The electronics of a driverless vehicle stand in one row across its front, and this part carries them and takes up the heat of three motor drives. Places are (across to the left, forward) in mm from the middle of the row.

- Supports: M5 posts at (±395, −33) and (0, 12).
- Drives at −322, −204 and −86: four M4 each, at ±48 and ±45.
- Safety relay at 330: four M4 at ±37 and ±45.
- Circuit boards on M3 spacers: at 78 (±53, ±47) and at 212 (±60, ±47).
- Contactor at (−85, 134): two M5, 70 apart across.
- Fuse block at (57, 134): two M5, 153 apart across.
- Two leads pass down at (−2, −32) through a grommet for a 22 mm hole.
- Motor leads rise behind the row, the nearest 61 from its middle.
- The inside of the vehicle's front wall is an arc of 649 radius about (0, −388).

The units weigh about 3 kg in all. 1,000 are needed a year.

Heat and threads settle the sheet. Aluminium 5052 spreads the drives' heat. At 4.76 mm it holds six turns of M5 thread, so every unit screws straight into it without nuts underneath, where nobody could hold them.

The outline follows the wall. A rectangle deep enough for contactor and fuse block would have corners 688 mm from the arc's centre, outside the vehicle. So the main part is 820 × 111 mm, and only a tongue 290 mm wide reaches forward to 165 mm. The rear edge stops at 52 mm, clear of the rising motor leads.

It is a flat laser-cut blank, with the small holes finished on the mill and no bends, so the drives' feet lie flat on it. The three post holes are 5.5 mm. Corners have a radius of 10 mm to spare hands and cables.

The model, in build123d:

```python
"""Shelf. The heat-sink plate of the drives and boards; its tongue carries main contactor and fuse block.

x runs to the vehicle's left and the front is toward -y. The origin lies 388 behind the middle of the row, level with the plate's underside.
"""

from build123d import *

WELL_HOLE = (-50, 80, 22)  # only the last is used here: the size of the hole for the leads' grommet
MAIN_AT = (-85, -522)
SWITCH_PITCH = 70
FUSE_BLOCK_AT = (57, MAIN_AT[1])
FUSE_BLOCK_PITCH = 153
CHOPPER_WAY = (-2, -356)
SHELF_T = 4.76
SHELF_X = 410
SHELF_Y = (-447, -336)
SHELF_TONGUE = (145, -553)
SHELF_CORNER = 10
SHELF_POSTS = [(395, -355), (-395, -355), (0, -400)]
UNIT_Y = -388
DRIVES_X, DRIVE_SIZE, RELAY_X, RELAY_SIZE = (-322, -204, -86), (106, 100, 34), 330, (84, 100, 26)
POWER_X = 78
POWER_SIZE = (116, 104)
CONTROL_X = 212
CONTROL_SIZE = (130, 104)
BOARD_HOLE_IN = 5


def corners(x, y, at=(0, 0)):
    return [(at[0] + u * x, at[1] + v * y) for u, v in ((1, 1), (-1, 1), (-1, -1), (1, -1))]


def board_holes(size, at=(0, 0)):
    return corners(size[0] / 2 - BOARD_HOLE_IN, size[1] / 2 - BOARD_HOLE_IN, at)


def section(points, radii=None, plane=Plane.XZ):
    """A sketch through points, with the corners that `radii` names by number rounded."""
    with BuildSketch(plane) as sketch:
        area = sum(a[0] * b[1] - a[1] * b[0] for a, b in zip(points, [*points[1:], points[0]]))
        Polygon(*(points if area > 0 else points[::-1]), align=None)
        for k, radius in (radii or {}).items():
            fillet(sketch.vertices().sort_by_distance((*points[k], 0))[0], radius)
    return sketch.sketch


def circles(points, d, plane):
    with BuildSketch(plane) as sketch:
        with Locations(*points):
            Circle(d / 2)
    return sketch.sketch


def rounds(points, d, z0, z1, plane=Plane.XY, mode=Mode.ADD, taper=0):
    extrude(circles(points, d, plane.offset(z0)), z1 - z0, taper=taper, mode=mode)


def holes(points, d, z0, z1, plane=Plane.XY):
    rounds(points, d, z0, z1, plane, Mode.SUBTRACT)


CLEAR = {3: 3.4, 4: 4.5, 5: 5.5, 6: 6.6, 8: 9, 10: 11, 12: 13.5}
SHELF_UNIT_HOLES = [p for x in DRIVES_X for p in board_holes(DRIVE_SIZE, (x, UNIT_Y))] + board_holes(RELAY_SIZE, (RELAY_X, UNIT_Y))
SHELF_BOARD_HOLES = board_holes(POWER_SIZE, (POWER_X, UNIT_Y)) + board_holes(CONTROL_SIZE, (CONTROL_X, UNIT_Y))
SHELF_SWITCH_HOLES = [(x + s * pitch / 2, y) for (x, y), pitch in ((MAIN_AT, SWITCH_PITCH), (FUSE_BLOCK_AT, FUSE_BLOCK_PITCH)) for s in (1, -1)]


def shelf_plan():
    half = [(SHELF_X, SHELF_Y[1]), (SHELF_X, SHELF_Y[0]), (SHELF_TONGUE[0], SHELF_Y[0]), SHELF_TONGUE]
    return section([*half, *((-x, y) for x, y in half[::-1])], dict.fromkeys(range(8), SHELF_CORNER), Plane.XY)


with BuildPart() as shelf:
    extrude(shelf_plan(), SHELF_T, dir=(0, 0, 1))
    holes(SHELF_POSTS, CLEAR[5], 0, SHELF_T)
    holes([CHOPPER_WAY], WELL_HOLE[2], 0, SHELF_T)
    for size, points in ((5, SHELF_SWITCH_HOLES), (4, SHELF_UNIT_HOLES), (3, SHELF_BOARD_HOLES)):
        holes(points, size, 0, SHELF_T)

result = shelf.part
```
